This is the body of a charcoal vessel that takes the last oil vapour out of compressed helium. The vessel is exchanged every three years.

Heights are from the body's lower end.

- Bed: 1.75 L of charcoal between two 25 mm felt pads, starting at 47.6 mm, with a 1.5 mm screen below and above.
- Gas inlet: centred at 32.6 mm, facing left as seen from the rear. Outlet: at 302.6 mm, facing the rear, 90° from the inlet. Both fittings have 18.95 mm spigots.
- Domed heads of 110.4 mm outside diameter enter each end by 8 mm; the upper one stands out by 32 mm.
- Free height: 380 mm, upper head included. Free depth behind the axis: 68 mm.
- Pressure: 20 bar in use, 29.6 at most.
- 2,000 vessels a year, plus replacements.

With a bore of 109.1 mm, 1.75 L of charcoal stands 187 mm high. Pads and screens bring the packing up to 286 mm, and the outlet hole begins at 293, so the screen doesn't cover it. The inlet hole ends 4 mm below the lower screen. At 330.6 mm the body leaves 10 mm between the outlet hole and the upper head's seat, and with its head it stays 17 mm under the height limit.

I use drawn S235 tube, 114.3 × 2.6 mm, sawn, bored at both ends and drilled. It leaves no long seam to weld, and it welds readily to heads and fittings. The radius of 57 mm fits the 68 mm behind the axis.

The ends are bored to 110.7 mm, 8 mm deep, so that each head drops in with 0.3 mm of play and stops on a step. There 1.8 mm of wall remain: 2.96 × 110.7 / 3.6 = 91 MPa at 29.6 bar, against a yield of 235.

The model, in CadQuery:

```python
"""Adsorber shell."""

from math import sqrt
import cadquery as cq

DECK_Z = 95
BASE_T = 3.04
SUPPLY = (141, 430)
VESSEL_D = 114.3
VESSEL_T = 2.6
HEAD_H = 40
HEAD_LAP = 8
VESSEL_SEAT = 48
HEAD_SEAT = 110.7
HEAD_D = 110.4
ADSORBER_TOP = 458
ADSORBER_IN_Z = 160
SPIGOT_HOLE = 19.05


def sag(crown, hole):
    """How deep a dome sinks into a round hole."""
    return crown - sqrt(crown**2 - hole**2 / 4)


APEX_Z = DECK_Z + BASE_T - sag(HEAD_D, VESSEL_SEAT)
SHELL_Z = APEX_Z + HEAD_H - HEAD_LAP

length = round(ADSORBER_TOP - SHELL_Z, 2)
bore = VESSEL_D - 2 * VESSEL_T

shell = (
    cq.Workplane("XZ")
    .polyline([
        (VESSEL_D / 2, length),
        (VESSEL_D / 2, 0),
        ((HEAD_SEAT + 1) / 2, 0),
        (HEAD_SEAT / 2, 1),
        (HEAD_SEAT / 2, HEAD_LAP),
        (bore / 2, HEAD_LAP),
        (bore / 2, length - HEAD_LAP),
        (HEAD_SEAT / 2, length - HEAD_LAP),
        (HEAD_SEAT / 2, length - 1),
        ((HEAD_SEAT + 1) / 2, length),
    ])
    .close()
    .revolve(360, (0, 0, 0), (0, 1, 0))
)

for plane, z in (("XZ", ADSORBER_IN_Z), ("YZ", SUPPLY[1])):
    port = cq.Workplane(plane, origin=(0, 0, z - SHELL_Z)).circle(SPIGOT_HOLE / 2).extrude(VESSEL_D)
    shell = shell.cut(port)

result = shell
```
